A ball screw on a balloon forming machine lies under an open slot. Drips and tube scraps fall through. Please design the guard that lies over the screw while the nut's saddle travels along it.

Take x from the first row of threads, along the screw, y from its axis, up the deck's slope of 20°, and z from the deck, square to it.

- End blocks: flat seats at z = 61.5, from x = -5 to 5 and from x = 448 outward, each 40 wide. M3 threads at x = 0 and 453, y = ±14.
- The screw's top is at z = 50.
- The saddle straddles the guard. Its channel is 21 wide, with its floor at z = 60.5 and the carriage above it at z = 65. The carriage also runs over the first end block and the screws there. Nothing may touch as it runs at 200 mm/s.

The guard is in plain sight and gets wiped with alcohol. 120 a year, two per machine.

The saddle's channel leaves only 4.5 of height and 21 of width, so the guard is a flat strip fixed at its ends. Stainless 304 needs no coating that wiping could wear, and it needs only laser cutting and deburring, so that no sharp edge meets the hand that wipes it.

The strip is 463 long and 1.5 thick. Between the end blocks it is 19 wide, which gives the saddle 1 on each side. It lies 1 above the channel's floor and 2 below the carriage.

Over 443 of free length it sags about 0.2 under its own weight with its ends held flat, so it stays clear of the floor.

At each end it widens to 38, because the screws stand at y = ±14, outside the saddle's channel. Two screws at each end also keep the strip from turning into the saddle's way. Corners have a radius of 1.

The carriage passes 2 above the strip at x = 0 too, so the screws are M3 button heads, 1.65 high, which leaves 0.35. A cap head, 3 high, would be struck.

The strip doesn't cover the whole screw. On the 20° slope, what falls just past its uphill edge still strikes about 3 of the screw's 12 of width. That edge lies 17.5 above the screw's axis, so full cover takes y = (6 + 17.5 × sin 20°) / cos 20° = 12.8, but the channel's wall stands at y = 10.5. Even a strip that filled the channel out to its walls and down to its floor would leave 1.8 of the screw open.

So the lead engineer has to choose: accept the open part, or have the saddle's channel made 27.6 wide and the strip 25.6, both at once. The wider channel cuts into the holes of the saddle's M5 screws at y = ±16, and the wider strip passes 0.7 from those screws. Unless the saddle changes, the strip stays 19 wide, as a wider one that covers the screw would strike it.

The part in FreeCAD (millimetres):

```python
"""Screw cover. Its underside is on z = 0, which is z = 61.5 from the deck; the first row of threads is at x = -226."""

import FreeCAD as App
import Part
from FreeCAD import Vector

COVER_T = 1.5
SLIDE_RAIL_U = 523
IDLE_U, IDLE_T = 292, 10  # floating bearing's block
THRUST_U = 745
STRIP_BOLT = 14
STRIP_END = 5
SIDES = (-1, 1)
CLEAR = {3: 3.4, 4: 4.5, 5: 5.5, 6: 6.6}


def both_sides(half):
    """Corners of an outline that is symmetric about its second axis, from its right half."""
    return half + [(-y, u) for y, u in reversed(half)]


inner, outer, wide, narrow = IDLE_U, THRUST_U + 2 * STRIP_END, STRIP_BOLT + 5, 9.5  # the narrow part passes through the saddle's channel, 21 wide
half = [(wide, inner), (wide, inner + IDLE_T), (narrow, inner + IDLE_T), (narrow, THRUST_U), (wide, THRUST_U), (wide, outer)]
corners = [Vector(u - SLIDE_RAIL_U, y, 0) for y, u in both_sides(half)]
strip = Part.Face(Part.makePolygon(corners + corners[:1])).extrude(Vector(0, 0, COVER_T))

# round all the upright edges
strip = strip.makeFillet(1, [e for e in strip.Edges if e.BoundBox.ZLength > COVER_T / 2])

holes = [
    Part.makeCylinder(CLEAR[3] / 2, COVER_T + 2, Vector(u + STRIP_END - SLIDE_RAIL_U, side * STRIP_BOLT, -1))
    for u in (IDLE_U, THRUST_U)
    for side in SIDES
]
strip = strip.cut(holes)

result = strip
Part.show(result)
```
